A union nut keeps a pool cleaner's hose swivel on its pipe. Heights are from the pipe's end, up toward the hose.

- Pipe: 40 mm, with a right-handed ridge thread, 3 mm pitch and 41.6 mm over the crests, from -14 to -2 mm.
- On its end lies a fixed seat, 40 mm across and 2 mm thick.
- On the seat run a loose ring and a turning flange, both 37.2 mm across and together 5.5 mm high. The flange's neck is 32.4 mm.
- The turning flange must stay free, however hard the nut is tightened.
- Room: the body ends at -19 mm, and the turning spigot starts at 11.6 mm.
- The hose pulls with 60 N and twists to and fro; the nut must not work loose.
- Wet hands tighten it. It lies in sun and pool water.
- Our presses have no unscrewing cores. We need 30,000 a year.

Without an unscrewing core the thread has to strip off, so I choose polypropylene, in a UV-stabilised grade, and a ridge only 0.8 to 1 mm high. It stretches by 4 to 5% as it leaves the core, and three turns share the 60 N.

A ledge inside bottoms on the seat's rim. Above it the room is 6 mm high for the 5.5 mm of ring and flange, so 0.5 mm of play remains at any torque. A 3 mm lip with a 33 mm hole holds the flange.

Twelve small ribs in the recess bite 0.3 mm into the seat's rim, and so resist the hose's twisting.

Outside, 24 ribs bring the nut to 50 mm across and give wet fingers a hold. It is 29 mm long and clears the body by 1 mm and the spigot by 0.6 mm.

The part in build123d (millimetres):

```python
"""Nut. Bottoms on the swivel seat, so that it never clamps the stem; ribs in its recess grip the seat's rim, so that the hose can't work it loose.

z = 0 is the nut's lower end, 18 mm below the pipe's end. Names that end in _AT count along the cleaner's axis, where the pipe ends at 400."""

import math
from build123d import *

PLAY = 0.3
CHAMFER = 0.5
BASED = (Align.CENTER, Align.CENTER, Align.MIN)
PITCH, THREAD_H, THREAD_TIP, THREAD_FLANK, THREAD_PLAY, THREAD_START, THREAD_DRAFT = 3, 0.8, 1.1, 30, 0.15, 2, 0.8
THREAD_SHIFT = 1.35  # from a ridge to the one whose flank bears on it
OUTER_R = 20
OUTER_TOP_AT = 400
NUT_TURNS = 4
NUT_AT, NUT_L, NUT_R, NUT_TOP_R, NUT_EDGE = 382, 29, 24.2, 22.6, 4
NUT_RIBS, NUT_RIB_W, NUT_RIB_H, NUT_RIB_L = 24, 3.6, 0.8, 24
NUT_LIP_T, NUT_ROOM_R, NUT_HOLE_R = 3, 18.9, 16.5
CRUSH_RIBS = 12
CRUSH_R = 0.7
CRUSH = 0.3
SEAT_T = 2
SLIP_AT = OUTER_TOP_AT + SEAT_T
NUT_THREAD_AT = OUTER_TOP_AT - THREAD_START - NUT_TURNS * PITCH
SEAT_R = OUTER_R  # its flange passes the nut's thread


def slope(degrees):
    return math.tan(math.radians(degrees))


def profile(*corners):
    """A section of (radius, height) corners, to be revolved about z."""
    with BuildSketch(Plane.XZ) as section:
        with BuildLine():
            Polyline(*corners, close=True)
        make_face()
    return section.sketch


def thread_ridge(root, start, turns, female=False):
    """A right-handed ridge on a pipe of that root radius, or in the bore that screws onto it."""
    crest, depth = (root + THREAD_PLAY, -THREAD_H - 0.5) if female else (root + THREAD_H, THREAD_H + 0.5)
    tip, foot = THREAD_TIP / 2, THREAD_TIP / 2 + 0.9 * abs(depth) * slope(THREAD_FLANK)
    with BuildPart() as ridge:
        with BuildLine() as path:
            Helix(PITCH, turns * PITCH, crest, center=(0, 0, start))
        with BuildSketch(Plane.XZ):
            with BuildLine():
                top = ThreePointArc((crest - depth / 10, start - tip), (crest, start), (crest - depth / 10, start + tip))
                Polyline(top @ 1, (crest - depth, start + foot), (crest - depth, start - foot), top @ 0)
            make_face()
        sweep(path=path.wire(), is_frenet=True)
    return ridge.part


def nut_radius(z):
    return NUT_R + (NUT_TOP_R - NUT_R) * z / NUT_L


bore, recess, shoulder, lip = OUTER_R + THREAD_H + THREAD_PLAY, OUTER_TOP_AT - NUT_AT, SLIP_AT - NUT_AT, NUT_L - NUT_LIP_T
with BuildPart() as nut:
    Cone(NUT_R, NUT_TOP_R, NUT_L, align=BASED)
    fillet(nut.edges().sort_by(Axis.Z)[-1], NUT_EDGE)
    with BuildPart(mode=Mode.PRIVATE) as grip:
        for z, height in ((0, NUT_RIB_H), (NUT_RIB_L, NUT_RIB_H / 2)):
            with BuildSketch(Plane.XY.offset(z)):
                with Locations((nut_radius(z) + height - NUT_RIB_W / 2, 0)):
                    Circle(NUT_RIB_W / 2)
        loft()
    with PolarLocations(0, NUT_RIBS):
        add(grip.part)
    revolve(profile((0, 0), (bore + 0.8, 0), (bore + recess * slope(THREAD_DRAFT), 0.6), (bore, recess - CHAMFER),
                    (SEAT_R + PLAY / 2, recess), (SEAT_R + PLAY / 3, shoulder),
                    (NUT_ROOM_R + 0.1, shoulder), (NUT_ROOM_R, lip), (NUT_HOLE_R + 0.3, lip), (NUT_HOLE_R, lip + 0.3),
                    (NUT_HOLE_R, NUT_L), (0, NUT_L)), Axis.Z, mode=Mode.SUBTRACT)
    with Locations((0, 0, recess)), PolarLocations(SEAT_R + CRUSH_R - CRUSH, CRUSH_RIBS):
        Cone(CRUSH_R / 2, CRUSH_R, SEAT_T, align=BASED)
    add(thread_ridge(OUTER_R, NUT_THREAD_AT - NUT_AT + PITCH - THREAD_SHIFT, NUT_TURNS - 1, female=True))

result = nut.part
```
